- Closes the electronics end of a robot joint that works beside people. It comes off for service.
- Datum: the point where the plane of the housing's rim cuts the barrel's axis. The barrel is Ø116, and the rim is tilted 21.5° to a square cut.
- A foam seal, 3 mm thick, lies on the rim from 54.2 to 57.2 mm off the axis. It must be pressed to 2 mm.
- Four standoffs with M3 threads end 48.5 mm off the axis. Taking the rim's high side as 0°, those at ±45° end 28.6 mm above the datum, those at ±135° 18.6 mm. The screws are M3 x 6 button heads, each with an O-ring under its head that seals the hole.
- To be kept clear: a round board, Ø105, its top 5.9 mm below the datum; a plunger 47 mm off the axis at 90°, up to 8.6 mm above the datum; and loops of wire near the middle, up to about 26 mm above it.
- Dust and splashes, IP54; knocks from people and tools.
- 12,000 a year.

A tilted rim, a seal to press and 12,000 pieces a year call for a moulding. PC-ABS takes knocks and needs no paint. The wall is about 2.2 mm, and the sides have draft, so the lid leaves the mould along the barrel's axis.

A flat land 2 mm wide stands 2 mm over the rim and presses the foam. Round it a rebate reaches 57.7 mm, which would leave only 0.3 mm of wall within the barrel's line. A bead 1.2 mm proud makes that lip 1.5 mm thick. The lip ends 0.8 mm above the rim, so the standoffs, and not the lip, set the squeeze.

Each screw sits on a 2.4 mm floor that rests on its standoff. The notch above it, 6.6 mm wide at the floor, runs out through the side: a screwdriver gets in, and the mould needs no slide.

The model, in build123d:

```python
"""Large lid. The datum on the rim's plane is at z = 35.5, and the rim's high side lies toward +x."""

import math
from functools import cache
from build123d import *

SHOULDER_OFFSET = 137.8
CLEARANCE = {2: 2.4, 3: 3.4, 4: 4.5, 6: 6.6}
BOARD_RISE, PLATE_RISE = 15, 8
BOARD_T = 1.6
PLATE_T = 1.5
EYE_R = 4.5
STAR_RISE = 3.2
STAR_T = 1.5
SHIM_T, WAVE_T, PRESSURE_T = 0.5, 0.8, 1
READER = (4, 5, 1.2)
READ_GAP = 0.6
TUBE_BEARING_W = 4
SEAL_SQUEEZED = 2
LID_WALL, LID_GAP, LID_REBATE = 2.2, 0.8, 0.3
LID_LAND = 2.3  # from the barrel to the inner edge of the land that presses the seal
LID_BEAD, LID_BEAD_H = 1.2, 2.6
LID_NOTCH, LID_FLOOR = 6.6, 2.4
DRAFT = 1.5


class Joint:
    """One size of joint. z runs from the output to the lid, the side branch along +x, and the two axes cross at the origin."""

    def __init__(self, **sizes):
        vars(self).update(sizes)
        self.inner_r = self.r - self.wall
        self.rim_plane = Plane(Pos(0, 0, self.rim) * Rot(0, -self.slant, 0))
        # From the output flange inward
        self.race = self.spline + self.spline_w
        self.flex = self.outer_ring + self.outer_ring_w
        self.plate = self.flex + self.flex_rim
        self.seat = self.plate + self.plate_t
        self.floor = self.seat + self.seat_t
        # From the deck to the lid
        self.star = self.deck + STAR_RISE
        self.low_clip = self.star - SHIM_T - self.clip_t
        self.high_clip = self.star + STAR_T + WAVE_T + PRESSURE_T
        self.board = self.deck + BOARD_RISE
        self.disc = self.board - READER[2] - READ_GAP
        self.tube_bearing = self.disc - TUBE_BEARING_W
        self.ring = self.board + BOARD_T + READER[2] + READ_GAP
        self.bridge = self.board + BOARD_T + PLATE_RISE
        self.eye_x = self.inner_r - EYE_R
        self.posts = list(self.lid_posts)
        self.pin = Rot(0, 0, self.pin_angle) * Pos(self.pin_r, 0, 0)

    def post(self, angle, z):
        return Rot(0, 0, angle) * Pos(self.post_r, 0, z)

    def lid_seat(self, angle):
        return self.bridge + PLATE_T + self.lid_posts[angle]


LARGE = Joint(
    name="Large", r=58, port_r=57, blend=4.5, wall=4, skirt=-63, out=SHOULDER_OFFSET / 2, port=SHOULDER_OFFSET / 2, rim=35.5, slant=21.5,
    lid_rows=[(46, 15, 57.4), (56, 10, 56), (62.5, 8.3, 53.6), (66, 7.7, 49.8), (67.5, 7.5, 44)], post_r=48.5, lid_posts={45: 25, 135: 15, 225: 15, 315: 25},
    # Size 25 hat-type strain wave reducer
    gear_r=55, pitch_r=31.75, spline_r=42.5, spline=-59, spline_w=10, outer_ring=-46, outer_ring_w=19, flex_rim=3, roller=4, o_ring=65, plate_o_ring=90,
    screw=4, screws=12, gear_circle_r=51, gear_screw_l=35, out_circle_r=38, out_screw_l=12, out_floor=5.4, hub_r=44.5, pilot=2,
    # 61806 and 61703 bearings, 85 mm frameless motor, DIN 471 circlips 28 x 1.5
    plate_t=6, seat_t=14, shaft_r=15, bearing_r=21, bearing_w=7, shaft_bore_r=11, cam_r=16.5, tube_r=10, tube_bore_r=7.5, tube_seat_r=8.5, tube_bearing_r=11.5,
    stator_r=42.5, air_r=25, stack=18, end_turns=5, sleeve_r=46.5, cast_bore_r=41, rib=9,
    deck=13, clip_t=1.5, groove_r=13.3, groove_w=1.6, star_r=44.2, star_arm=(17, 3), star_blend=18, pin_r=47, pin_angle=90,
    disc_r=21, ring_r=17, board_r=52.5, board_notch=(44, 40), wire_d=3.2, slot_angle=270, bush_l=9,
    # Cored room in the side branch
    branch_r=53, neck_bore_r=30.5, end_wall=10, branch_rib=44)


def slanted(z, slant, r):
    """The section of a barrel on a slanted plane."""
    with BuildSketch(Plane(Pos(0, 0, z) * Rot(0, -slant, 0))) as sketch:
        Ellipse(r / math.cos(math.radians(slant)), r)
    return sketch.sketch


def over_rim(j, height):
    return j.rim + height / math.cos(math.radians(j.slant))


def lid_foot(j):
    return over_rim(j, LID_GAP)


def lid_slots(j, width, lift):
    """Slots that run outward from each screw, at that height over its standoff."""
    return [(Plane(j.post(a, j.lid_seat(a) + lift)) * Pos(j.r / 4, 0) * SlotCenterToCenter(j.r / 2, width, mode=Mode.PRIVATE)).face() for a in j.posts]


@cache
def lid_outside(j):
    foot = lid_foot(j)
    with BuildPart() as body:
        loft([slanted(*row) for row in [(foot, j.slant, j.r), *j.lid_rows]])
        loft([slanted(foot, j.slant, j.r + LID_BEAD), slanted(foot + LID_BEAD_H, j.slant, j.r + LID_BEAD - 0.1)], ruled=True)
    notches = [Solid.extrude_taper(slot, (0, 0, j.r / 2), -DRAFT) for slot in lid_slots(j, LID_NOTCH, LID_FLOOR)]
    return body.part.cut(*notches)


@cache
def lid_inside(j):
    """The room under the lid, drafted from the seal's land upward, and the rebate for the seal, less the four bosses"""
    sinks = [(0, 1), (0.2, 1), (0.6, 0.8), (0.92, 0.4), (1, 0.1)]
    rows = [(z - LID_WALL * down, slant, r - LID_WALL * inward) for (z, slant, r), (down, inward) in zip(j.lid_rows, sinks)]
    land, lean = over_rim(j, SEAL_SQUEEZED), math.tan(math.radians(DRAFT))
    with BuildPart() as room:
        loft([slanted(*row) for row in [(lid_foot(j) - 1, j.slant, j.r - LID_WALL), *rows]])
        loft([slanted(land + rise, j.slant, j.r - LID_LAND - rise * lean) for rise in (-1, 2 * j.r)], ruled=True, mode=Mode.INTERSECT)
        loft([slanted(z, j.slant, j.r - LID_REBATE) for z in (lid_foot(j) - 2, land)], ruled=True)
    bosses = [Solid.extrude_taper(slot, (0, 0, j.r / 2), -DRAFT) for slot in lid_slots(j, LID_NOTCH + 2 * LID_WALL - 1, 0)]
    return room.part.cut(*bosses)


def lid_holes(j):
    return [j.post(a, j.lid_seat(a) - 0.5) * Solid.make_cylinder(CLEARANCE[3] / 2, LID_FLOOR + 1) for a in j.posts]


@cache
def make_lid(j):
    outside, inside, holes = lid_outside(j), lid_inside(j), lid_holes(j)
    with BuildPart() as lid:
        add(outside)
        add([inside, *holes], mode=Mode.SUBTRACT)
    return lid.part


L = LARGE

result = make_lid(L)
```
